This chamber lets a robot vacuum's main brush follow the floor and leads its dirt to the bin; 500,000 a year. With x to the left, y rearward from the wheel axle and z from the floor, the brush is 40 mm across, with its axis at y = 9, z = 20 from x = -85 to 80; the chamber hangs in saddles 4.4 mm wide at x = ±100.4 to ±104.4, y = 60, z = 14, and its float must end ahead of y = -15 against a cover at z = 12 and, at x = -60 and 34, a deck at z = 26. A gearbox bolts on at x = 85, y = -16 and 34, z = 24 (0.2 N m when jammed), its 10 mm hollow shaft reaches in to x = 83.2 on the brush's axis and takes the brush's drive square, which ends at x = 86.6, a 12 mm square bearing block sits at x = -97 to -87, a 60 x 20 mm duct leaves rearward at y = 32, z = 41, and a guard closes it from below at z = 12 with 8 mm toes at x = -25.2 and 20.2 and latches at x = -52 and 47, y = 45.6.

So many interfaces on one floating body call for a single ABS moulding. Slides form the duct, the toes' windows and the gearbox's seat.

The chamber's inner radius is 21 mm, 1 mm outside the bristles, so little air bypasses them. Its wall is 1.8 mm, but only 1.3 mm across the cut-off front right corner. Below, a 2 mm flange gives the guard a flat face, with slots through which the latches grip it.

Two 4 mm pegs lie in the saddles, 51 mm behind the brush. Three lugs at the front, 2 mm thick and 16 mm above the floor, end the float: all three land on the cover after 2.9°, and two meet the deck after 5.8°. At the brush that is 2.6 mm down and 5.1 mm up.

The gearbox's two screw bosses stand 50 mm apart, so a jam loads each with only 0.2/0.05 = 4 N. The bearing block slides up into an open-bottomed seat with 0.1 mm on each side and 4.3 mm free beyond the block's end. Once the guard is off, the brush slides 4 mm that way, which draws its square out of the gearbox, and then lifts out downward.

The part in build123d (millimetres):

```python
"""Roller housing."""

from math import radians, tan
from build123d import *

WALL = 2
THIN = 1.8
DRAFT = 0.6
LAND = 3                                    # tallest wall that goes without draft
SMALL_PILOT = 1.8
ROLLER_Y = 9
ROLLER_Z = 20
ROLLER_X = -2.5
GUARD_WALL = 1.6
LATCH_Y = 45.6
LATCH_POST = (48, 51)
LATCH_TRAVEL = 2.5
TOE_X = 22.7
TOE_W = 8
TOE_Z = (13.4, 15.6)
HOOD_R, HOOD_ENDS, FLANGE_Z, FLANGE_FRONT = 21, (-92.6, 83), 12, -14.3
FLOAT_AT, FLOAT_D = (60, 14), 4
STOP_X = (-60, 34, 78.5)
STOP_W = 12
STOP_Y = -19.5
STOP_Z = 16
ROLLER_CASE_X, ROLLER_EARS = 85, [(-16, 24), (34, 24)]
BLOCK = 12
CASE_BEARING = (10, 15, 4)
DUCT = (60, 20)
DUCT_Z = 41
DUCT_Y = 32


def outline(*points):
    """A polygon; a third number rounds that corner."""
    turning = sum(a[0] * b[1] - b[0] * a[1] for a, b in zip(points, points[1:] + points[:1]))
    face = Face(Wire.make_polygon([p[:2] for p in (points if turning > 0 else points[::-1])]))
    for x, y, r in (p for p in points if len(p) > 2 and p[2]):
        face = face.fillet_2d(r, [face.vertices().sort_by_distance((x, y, 0))[0]])
    return face


def rect(x0, x1, y0, y1, r=0):
    return outline((x0, y0, r), (x1, y0, r), (x1, y1, r), (x0, y1, r))


def tile(w, h, at=(0, 0), r=0):
    return rect(at[0] - w / 2, at[0] + w / 2, at[1] - h / 2, at[1] + h / 2, r)


def disc(d, at=(0, 0)):
    return Face(Wire.make_circle(d / 2, Plane(origin=at)))


def both(sketch):
    """A sketch and its mirror image on the other side."""
    return [sketch, *(f if f.normal_at().Z > 0 else -f for f in sketch.mirror(Plane.YZ).faces())]


def prism(sketch, z0, z1, draft=None, on=Plane.XY):
    """The sketch, lying at z0, drawn to z1 and narrowing by its draft."""
    draft = (DRAFT if abs(z1 - z0) > LAND else 0) if draft is None else draft
    solids = []
    for face in (f for item in (sketch if isinstance(sketch, list) else [sketch]) for f in item.faces()):
        solid = extrude(Pos(0, 0, z0) * face, amount=abs(z1 - z0), dir=(0, 0, z1 - z0), mode=Mode.PRIVATE).solid()
        if draft:
            sides = [f for f in solid.faces() if abs(f.normal_at().Z) < 0.5]
            solid = solid.draft(sides, Plane((0, 0, z0), z_dir=(0, 0, z1 - z0)), draft)
        solids.append(on.location * solid)
    return solids[0] if len(solids) == 1 else solids


def pad(sketch, z0, z1, draft=None, on=Plane.XY):
    add(prism(sketch, z0, z1, draft, on))


def pocket(sketch, z0, z1, draft=None, on=Plane.XY):
    cut(prism(sketch, z0, z1, draft, on))


def cut(shapes):
    add(shapes, mode=Mode.SUBTRACT)


def discs(points, d):
    return [disc(d, p) for p in points]


FLANGE_TOP = FLANGE_Z + WALL
GUARD_PIVOT = (0, FLANGE_FRONT + GUARD_WALL, FLANGE_Z)


def paired(sketch):
    """A sketch that is measured from the roller's middle, on both sides of it."""
    return [Pos(ROLLER_X, 0) * face for face in both(sketch)]


def guard_plan(t=0):
    return outline((-81.8 + t / 3, FLANGE_FRONT + t), (104.3 - t, FLANGE_FRONT + t), (104.3 - t, 52.3 - t), (-104.3 + t, 52.3 - t), (-104.3 + t, -2.6 + t * 0.7))


def hood_section(r, foot=FLANGE_Z):
    lean = (ROLLER_Z - foot) * tan(radians(1))
    return (disc(2 * r, (ROLLER_Y, ROLLER_Z)) & rect(-50, 60, ROLLER_Z, 60)) + outline((ROLLER_Y - r, ROLLER_Z), (ROLLER_Y - r - lean, foot), (ROLLER_Y + r + lean, foot), (ROLLER_Y + r, ROLLER_Z))


def hood(t):
    """The roller's chamber with its duct, or what lies t outside it."""
    x0, x1 = HOOD_ENDS
    barrel = prism(hood_section(HOOD_R + t), x0 - 3, ROLLER_CASE_X, 0, Plane.YZ) & prism(rect(x0 - t, x1 + 2 * t, -40, 60), FLANGE_Z, 60)
    barrel &= prism(guard_plan(0 if t else 1.2), FLANGE_Z, 60)
    top, rear = DUCT_Z + DUCT[1] / 2 + 2 + t, DUCT_Y if t else ROLLER_Y + HOOD_R
    duct = prism(outline((2, ROLLER_Z), (2 - t / 2, 39 + t), (24 - t / 2, top, 4 + t), (rear - (0 if t else 0.4), top), (rear, ROLLER_Z)), -40, 40, 0, Plane.YZ)
    return barrel + (duct & prism(tile(DUCT[0] + 5 + 2 * t, 90), ROLLER_Z, 60))


y, (ear_front, ear_rear) = FLOAT_AT[0], (ear for ear, _ in ROLLER_EARS)
flange = guard_plan() - rect(ROLLER_CASE_X, 110, -5, 40) - both(rect(100, 110, 40, y)) + both(rect(85, 100, 50, y))
lugs = [rect(x - STOP_W / 2, x + STOP_W / 2, STOP_Y, FLANGE_FRONT + 1.4) for x in STOP_X]
with BuildPart() as housing:
    pad(flange, FLANGE_Z, FLANGE_TOP)
    add(hood(THIN))
    pad(rect(-103.2, -90, ROLLER_Y - BLOCK / 2 - 2, ROLLER_Y + BLOCK / 2 + 2), FLANGE_TOP, ROLLER_Z + BLOCK / 2 + THIN)
    # lugs that end the float on the bottom cover and under the deck, and bosses for the gear case
    pad([lug & rect(-100, 100, FLANGE_FRONT, 0) for lug in lugs], FLANGE_TOP, STOP_Z)
    pad(lugs, STOP_Z, STOP_Z + WALL)
    for ear, foot in ((ear_front, STOP_Z), (ear_rear, FLANGE_TOP)):
        pad(rect(ROLLER_CASE_X - 7, ROLLER_CASE_X + 0.2, ear - 2.4, ear + 2.6), foot, ROLLER_EARS[0][1] + 3)
    pocket(rect(ROLLER_CASE_X, 90, -20, 40), FLANGE_TOP, 40, 0)
    for s in (1, -1):
        pad(disc(FLOAT_D, FLOAT_AT), s * 85, s * 105.5, 0, Plane.YZ)
    pocket(both(rect(84, 100.2, y - 4, y + 3)), FLANGE_Z, FLANGE_Z + 0.3)
    cut(hood(0))
    pocket(rect(-101.3, -90, ROLLER_Y - BLOCK / 2 - 0.1, ROLLER_Y + BLOCK / 2 + 0.1), ROLLER_Z + BLOCK / 2, FLANGE_Z, -DRAFT)
    pocket(tile(*DUCT, (0, DUCT_Z), 3), -DUCT_Y, -DUCT_Y + 3, on=Plane.XZ)
    pocket(disc(CASE_BEARING[0] + 0.8, (ROLLER_Y, ROLLER_Z)), ROLLER_CASE_X, ROLLER_CASE_X - 3, on=Plane.YZ)
    pocket(discs(ROLLER_EARS, SMALL_PILOT), ROLLER_CASE_X, ROLLER_CASE_X - 5.6, on=Plane.YZ)
    # for the guard: windows for its toes, a bevel on which it swings, and slots for its latches
    pocket(paired(rect(TOE_X - TOE_W / 2 - 0.3, TOE_X + TOE_W / 2 + 0.3, *TOE_Z)), -FLANGE_FRONT + 0.2, -FLANGE_FRONT - 2.7, on=Plane.XZ)
    pocket(outline(GUARD_PIVOT[1:], (FLANGE_FRONT - 0.4, FLANGE_Z), (FLANGE_FRONT - 0.4, FLANGE_Z + 0.5)), -110, 110, 0, Plane.YZ)
    pocket(paired(rect(LATCH_POST[0] - LATCH_TRAVEL, LATCH_POST[1] + 0.2, LATCH_Y - 4, LATCH_Y + 4)), FLANGE_Z, FLANGE_TOP)

result = housing.part
```
